The deck is the upper half of a toy robot's base; 100,000 a year. Datum: floor point under the middle of the wheel axle, x forward, y left, z up, in mm.

- Tub below: joint at z 37.5, x −77 to 39, half width 44.5. Its screw seats are at z 50, at (17.6, ±21.5) and (−64.3, ±14.8).
- Wheels: backs at y ±46.6.
- Two drives inside, 25 deep, rise rearward at 24.5° to 63 from the axle, plus a screw ear 6 wide to 68. Their 11.6 round noses leave sideways at x 0, z 37.5.
- Waist bracket: foot x 2 to 24, y ±9, on z 75.5, with screws at x 7 and 20. It mustn't twist.
- Chest: rocks about x 27, z 91, 7.6° back and 19.2° forward. Its waist is 24 wide, runs from x −4 to 31 and reaches down to z 82.5. Leave a finger 12.
- Circuit board, 37 × 70, on the rear. Screw holes 14.5 ahead of its centre, at 0 and 29 to the left. The legs of seven sockets and a capacitor stand out below it.
- Plugs of up to 9.9 × 5.8 pass up to it.

The deck is a large visible shell that carries everything above the wheels, so I make it an ABS moulding with 1.8 mm walls. The core forms the inside and the half-round notches for the drives' noses.

From x −22, at about z 79, the roof falls rearward at 11.5°, and the board lies on this slope on small pads. Its two screws enter short upright slots that the mould can draw. A 7.6 × 16 mm slot behind the board passes the plugs.

For the waist I sink a well to z 75.5. A rim 1.8 mm high surrounds the bracket's foot and takes the twist off the two screws. The saddle behind the well is dipped to z 82.4 to leave room for a finger. Its two outer ledges end at z 90, where I estimate 13 mm under the leaning chest; 3 mm higher they would leave only 10.7, short of the 12 asked.

An open well would trap a finger: as the chest leans back, the waist's rear edge comes down from z 93 to z 78.5, only 3 mm above the well's floor, where 12 is asked. I therefore ask the torso's designer for a soft TPE bellows, fixed to the waist, that closes the well all round it. Its foot lies on the well's floor, and six pegs under it are pulled through 2.2 mm holes from below. With the chest forward, the waist's rear edge is 17.5 mm above the floor and 6 mm from the well's rear wall: √(17.5² + 6²) = 18.5, so the bellows has to reach 20 mm there. A skin of 0.8 mm, folded double, fits the 2.9 mm beside the waist. A finger can still dent so soft a skin, so before the mould is cut a sample must show that none can be pushed in under the waist's edge.

Four long bosses reach down to the tub's screws, and two ribs stand over the drives.

The part in CadQuery (millimetres):

```python
"""Deck."""

import math
import cadquery as cq

WALL = 1.8
DRAFT = 1.2
TAPER = 0.7  # the draft of the long bosses and of the screws' pilot holes
SEAT = 0.1  # the play of a piece that is only located, half of it on each side
LEAD_IN = 0.4  # the chamfer at the mouth of the bracket's rim
CORNER_R, SEAT_CORNER_R = 0.9, 0.4  # inside the shells, where walls meet; the smaller one is for the roots of the four long bosses
PILOT_D, CLEAR_D, BOSS_D = 2.2, 2.9, 5.2
PLUG_PITCH = 2.5
BATTERY_POLES = 3  # the middle one is empty: this plug enters no other socket
AXLE_Z = 37.5
BAND = [(42, 0, 62), (31.5, 39, 9), (2, 45, 100), (-75.5, 45, 19), (-77.5, 0, 200)]
BAND_TOP = 46.6
BAND_TILT = 5.5
DECK = [(43, 0, 30), (10, 43.5, 16), (-73.8, 43.5, 17), (-75.8, 0, 200)]
DECK_RIDGE, DECK_SLOPES, DECK_DRAFT, DECK_EDGE_R = (-22, 79.2), (11.5, 7.5), 3, 3.6
CHEEK, CHEEK_Y = [(8, 40, 0), (30, 40, 0), (28.4, 71.2, 14), (8, 73.4, 0)], (35.4, 38.6)  # (x, z, radius)
FENDER, FENDER_Y = [(10, 40, 0), (31.6, 40, 0), (28.5, 56.5, 12), (10, 57, 0)], (31.4, 34.4)
SADDLE = [(8, 0, 60), (7, 33.5, 4), (-12, 33.5, 0.5), (-12.5, 37.5, 2.2), (-20.8, 37.5, 2.2), (-21.5, 0, 200)]
SADDLE_SIDE = [(-30, 60, 0), (14, 60, 0), (14, 70, 0), (-3, 90, 4), (-30, 88, 0)]  # (x, z, radius); the outer ledges, too, leave room for a finger under the leaning chest
SADDLE_DIP = (82.4, 24, 32.4)  # its floor, and its half width there and at the top: the raised chest leaves room for a finger
HIP, HIP_TOP, HIP_FLOOR = [(38, 0, 14), (32.6, 17.6, 8), (-13.6, 17.6, 6), (-14.4, 0, 60)], 82, 75.5
BASE_SCREWS, BASE_JOINT_Z = [(17.6, 21.5), (17.6, -21.5), (-64.3, 14.8), (-64.3, -14.8)], 50
DRIVE_RIB_Y, DECK_WIRE_SLOT = 15, (-70, -62.4, -8, 8)  # the slot passes a JST XH plug
BRACKET_SCREWS, BRACKET_FOOT, BRACKET_RIM_H = [(7, 0), (20, 0)], (2, 24, 9), 1.8  # the foot is (rear, front, half width)
BELLOWS_PEGS, BELLOWS_PEG_D = [(-6, 9), (-6, -9), (13, 12.4), (13, -12.4), (29, 7), (29, -7)], 2.2  # holes in the well's floor that hold the foot of the waist's bellows
BOARD_X = -41.4
BOARD_LIFT = 1
BOARD_SCREWS, BOARD_PADS = [(14.5, 0), (14.5, 29)], [(-16, -22), (-16, 26), (16.5, -25.5)]
SOCKETS = {"speaker": (-0.5, -31), "lift": (8.5, -31), "right": (-9, -21), "left": (-9, 21), "battery": (1, 31), "right eye": (12.5, -19), "left eye": (12.5, -10.5)}
CAPACITOR_AT = (-12.3, -30.5)
GEAR_SPACING = 13
DRIVE_SLOPE, CASE_WALL, CASE_R = 155.5, 1.5, 11
CASE_END = 4 * GEAR_SPACING + 9.4
CASE_NOSE_D = 11.6


def tan(degrees):
    return math.tan(math.radians(degrees))


def polar(radius, degrees, centre=(0, 0)):
    return centre[0] + radius * math.cos(math.radians(degrees)), centre[1] + radius * math.sin(math.radians(degrees))


def both_sides(half):
    """The corners (x, y, radius) of an outline that is symmetric about X, from those on and above that axis."""
    return [*half, *[(x, -y, r) for x, y, r in reversed(half) if y]]


def oblong(x0, x1, y0, y1, radius=0):
    return [(x0, y0, radius), (x1, y0, radius), (x1, y1, radius), (x0, y1, radius)]


def sides(corners):
    """The direction and the inward normal of each side of an outline."""
    points = [cq.Vector(c[0], c[1]) for c in corners]
    pairs = list(zip(points, points[1:] + points[:1]))
    hand = math.copysign(1, sum(a.cross(b).z for a, b in pairs))
    ways = [(b - a).normalized() for a, b in pairs]
    return ways, [cq.Vector(-w.y, w.x) * hand for w in ways]


def corner_arcs(corners, inset, z):
    """Start, apex, end and weight of the arc at each corner, with the sides moved in by inset."""
    count = len(corners)
    ways, normals = sides(corners)
    apexes, reaches, weights = [], [], []
    for k, (x, y, radius) in enumerate(corners):
        cos = ways[k - 1].dot(ways[k])
        apexes.append(cq.Vector(x, y, z) + (normals[k - 1] + normals[k]) * (inset / (1 + cos)))
        radius = radius and max(radius - math.copysign(1, ways[k].dot(normals[k - 1])) * inset, 0.25)
        reaches.append(radius * math.sqrt(max(1 - cos, 0) / (1 + cos)))
        weights.append(math.sqrt((1 + cos) / 2))
    runs = [apexes[(k + 1) % count] - apexes[k] for k in range(count)]
    room = [min(1, 0.97 * runs[k].Length / (reaches[k] + reaches[(k + 1) % count] or 1e-9)) for k in range(count)]
    reaches = [reach * min(room[k - 1], room[k]) for k, reach in enumerate(reaches)]
    return [(p - runs[k - 1].normalized() * reaches[k], p, p + runs[k].normalized() * reaches[k], weights[k]) for k, p in enumerate(apexes)]


def outline(corners, inset=0.0, z=0.0):
    """A closed wire of lines and corner arcs."""
    arcs, edges = corner_arcs(corners, inset, z), []
    for (start, apex, end, weight), following in zip(arcs, arcs[1:] + arcs[:1]):
        if (end - start).Length > 1e-6:
            middle = (start + apex * (2 * weight) + end) * (1 / (2 + 2 * weight))
            edges.append(cq.Edge.makeThreePointArc(start, middle, end))
        edges.append(cq.Edge.makeLine(end, following[0]))
    return cq.Wire.assembleEdges(edges)


def prism(corners, z0, z1, draft=DRAFT, inset=0.0, at="XY"):
    """An outline at z0, drawn out to z1 and narrowing on the way by the draft."""
    foot = outline(corners, inset, z0)
    if draft:
        solid = cq.Solid.makeLoft([foot, outline(corners, inset + abs(z1 - z0) * tan(draft), z1)], True)
    else:
        solid = cq.Solid.extrudeLinear(foot, [], cq.Vector(0, 0, z1 - z0))
    workplane = cq.Workplane(at)
    return workplane.newObject([solid.moved(workplane.plane.location)])


def post(spot, d, z0, z1, draft=TAPER):
    """A round of diameter d at z0, narrowing toward z1 by the draft."""
    height = z1 - z0
    return cq.Workplane(obj=cq.Solid.makeCone(d / 2, d / 2 - height * tan(draft), height, cq.Vector(spot[0], spot[1], z0), cq.Vector(0, 0, 1)))


def pilot(spot, mouth, depth):
    """The cored hole for a thread-forming screw, with its lead-in."""
    r, end = PILOT_D / 2, mouth + depth
    return (
        cq.Workplane("XZ", origin=(spot[0], spot[1], 0))
        .polyline([(0, mouth - 0.1), (r + 0.4, mouth - 0.1), (r, mouth + 0.3), (r - depth * tan(TAPER), end), (0, end)])
        .close()
        .revolve(360, (0, 0, 0), (0, 1, 0))
    )


def half_space(place):
    """All that lies above the XY plane of a place."""
    return cq.Workplane(cq.Plane(place)).box(400, 400, 200, centered=(True, True, False))


def together(bodies):
    return cq.Workplane().newObject([body.val() for body in bodies])


def level(z):
    """A filter for the edges that lie at the level z."""
    return lambda edge: all(abs(edge.positionAt(t).z - z) < 1e-3 for t in (0, 0.5, 1))


def blunted(body, z, radius=CORNER_R):
    """The solid with its edges at the level z rounded. As a room, it leaves a fillet between its floor and its walls."""
    return body.edges().filter(level(z)).fillet(radius)


def bar(a, b, width):
    """The corners of a round-ended bar between two centres."""
    angle = math.degrees(math.atan2(b[1] - a[1], b[0] - a[0]))
    return [(*polar(width / math.sqrt(2), angle + turn, end), width / 2) for end, turn in ((a, 135), (a, 225), (b, -45), (b, 45))]


def socket_poles(name):
    return BATTERY_POLES if name == "battery" else 2


def outer_pole(poles):
    """How far the first and the last pole stand from the middle."""
    return (poles - 1) * PLUG_PITCH / 2


def axle_notches():
    return [cq.Workplane("XZ", origin=(0, side * 36, AXLE_Z)).circle((CASE_NOSE_D + 0.3) / 2).extrude(-side * 14) for side in (1, -1)]


def case_outline():
    return [(-CASE_R, -CASE_R, CASE_R), (CASE_END, -CASE_R, 8), (CASE_END, CASE_R, 8), (-CASE_R, CASE_R, CASE_R)]


def drive_envelope():
    """Both wheel drives, to the outside of their cases' walls."""
    x, z = polar(1, DRIVE_SLOPE)
    return prism(case_outline(), -30, 30, 0, -CASE_WALL, cq.Plane((0, 0, AXLE_Z), (x, 0, z), (0, 1, 0)))


def board_place():
    x, z = DECK_RIDGE
    return cq.Location((BOARD_X, 0, z - (x - BOARD_X) * tan(DECK_SLOPES[0])), (0, 1, 0), -DECK_SLOPES[0]) * cq.Location((0, 0, BOARD_LIFT))


def board_point(spot):
    return cq.Vector(*(board_place() * cq.Location((spot[0], spot[1], 0))).toTuple()[0])


def hip_recess(grow=0.0):
    """The well in which the waist rocks."""
    return blunted(prism(both_sides(HIP), HIP_FLOOR - grow, 96, -1, 2.7 - grow), HIP_FLOOR - grow, CORNER_R + grow)


def deck_form(inset=0.0):
    """The outside of the deck, or with an inset its inside."""
    x, z = DECK_RIDGE
    side_view = [(-90, 30, 0), (50, 30, 0), (50, z - (50 - x) * tan(DECK_SLOPES[1]), 0), (x, z, 20), (-90, z - (90 + x) * tan(DECK_SLOPES[0]), 0)]
    (low, narrow, wide), top = SADDLE_DIP, SADDLE_SIDE[3][1]
    dip = prism([(-narrow, low, 4), (narrow, low, 4), (2 * wide - narrow, 2 * top - low, 0), (narrow - 2 * wide, 2 * top - low, 0)], -40, 40, 0, -inset, "YZ")
    band = prism(both_sides(BAND), AXLE_Z, 60, 1.5, inset * 1.2).cut(half_space(cq.Location((0, 0, BAND_TOP - inset), (0, 1, 0), BAND_TILT)))
    hip = prism(both_sides(HIP), AXLE_Z, HIP_FLOOR - inset if inset else HIP_TOP, 1, inset - 0.2)
    saddle = prism(both_sides(SADDLE), 70, 96, 1.5, inset).intersect(prism(SADDLE_SIDE, -60, 60, 0, inset, "XZ")).cut(dip)
    if inset == WALL:
        saddle = saddle.cut(hip_recess(inset))
        saddle = (
            saddle.edges()
            .filter(level(low - inset))
            .filter(lambda e: abs(abs(e.positionAt(0).y) - abs(e.positionAt(1).y)) > 0.01 or abs(e.positionAt(0.5).y) < HIP[1][1] + 1)
            .fillet(CORNER_R)
        )
    if inset:
        band = band.faces(">Z").edges().fillet(CORNER_R)
        hip = blunted(hip, HIP_FLOOR - inset)
    return (
        prism(both_sides(DECK), AXLE_Z, 85, DECK_DRAFT, inset)
        .intersect(prism(side_view, -60, 60, 0, inset, "XZ"))
        .edges()
        .filter(lambda e: e.BoundingBox().zmin > 60 and e.BoundingBox().ylen < 60)
        .fillet(DECK_EDGE_R - inset)
        .union(band)
        .union(saddle)
        .union(hip)
        .cut(hip_recess(inset))
    )


def deck_windows():
    """The slot for the leads, and room under the board for the legs of its sockets and capacitor."""
    legs = [*[(spot, socket_poles(name)) for name, spot in SOCKETS.items()], ((CAPACITOR_AT[0] + 5.7, CAPACITOR_AT[1]), 2)]
    spots = [(board_point(spot), outer_pole(poles) + 1.05) for spot, poles in legs]
    return [prism(oblong(*DECK_WIRE_SLOT, 1), 62, 76, -2)] + [prism(oblong(p.x - half, p.x + half, p.y - 2.4, p.y + 2.4, 1), p.z - 5, p.z + 2, -2) for p, half in spots]


def board_pilots():
    """The screws stand square to the sloping board, so each has a short upright slot that the mould can draw."""
    mouths = [board_point(spot) for spot in BOARD_SCREWS]
    return [prism(bar((p.x + 0.25, p.y), (p.x + 0.9, p.y), PILOT_D - 0.1), p.z + 1, p.z - 7, TAPER) for p in mouths]


def bracket_rim():
    """It locates the waist bracket's foot, and takes the torque about the upright."""
    (x0, x1, half), top = BRACKET_FOOT, HIP_FLOOR + BRACKET_RIM_H
    foot = oblong(x0, x1, -half, half)
    return (
        prism(foot, HIP_FLOOR - 0.5, top, DRAFT, -WALL)
        .cut(prism(foot, HIP_FLOOR - 0.5, top, 0, -SEAT / 2))
        .cut(prism(foot, top, top - 0.8, 40, -SEAT / 2 - LEAD_IN))
    )


deck = deck_form()
for profile, (y0, y1) in ((CHEEK, CHEEK_Y), (FENDER, FENDER_Y)):
    for side in (1, -1):
        deck = deck.union(
            prism(profile, -60, 60, 0, at="XZ")
            .intersect(prism(oblong(0, 40, side * y0, side * y1), 41, 76, 0.8))
            .intersect(prism(both_sides(BAND), AXLE_Z, 76, 0.6, 0.3))
        )
for spot in BOARD_SCREWS + BOARD_PADS:
    at = board_point(spot)
    deck = deck.union(post((at.x, at.y), 6 if spot in BOARD_SCREWS else 3, at.z - 2.4, at.z + 2, 2).cut(half_space(board_place())))
deck = deck.union(bracket_rim()).cut(deck_form(WALL))

inside = [post(spot, BOSS_D, BASE_JOINT_Z, 80, -TAPER) for spot in BASE_SCREWS]
inside += [prism(oblong(-40, -30, side * DRIVE_RIB_Y - 0.8, side * DRIVE_RIB_Y + 0.8), 80, 58, 0.6).cut(drive_envelope()) for side in (1, -1)]
inside += [post((at.x + 0.8, at.y), 6.4, at.z - 8.6, at.z, -1) for at in map(board_point, BOARD_SCREWS)]
middle_form = deck_form(WALL / 2)
deck = deck.union(together([feature.intersect(middle_form) for feature in inside]))


def is_boss_root(edge):
    middle = edge.positionAt(0.5)
    return edge.geomType() == "ELLIPSE" and min(math.dist((middle.x, middle.y), spot) for spot in BASE_SCREWS) < BOSS_D * 0.6


deck = deck.edges().filter(is_boss_root).fillet(SEAT_CORNER_R)
deck = deck.cut(together([pilot(spot, BASE_JOINT_Z, 21 if spot[0] > 0 else 17) for spot in BASE_SCREWS]))
well_floor = cq.Workplane("XY", origin=(0, 0, HIP_FLOOR))
deck = deck.cut(well_floor.pushPoints(BRACKET_SCREWS).circle(CLEAR_D / 2).extrude(-WALL, combine=False))
deck = deck.cut(well_floor.pushPoints(BELLOWS_PEGS).circle(BELLOWS_PEG_D / 2).extrude(-WALL, combine=False))
deck = deck.cut(together(board_pilots() + deck_windows() + axle_notches()))

result = deck
```
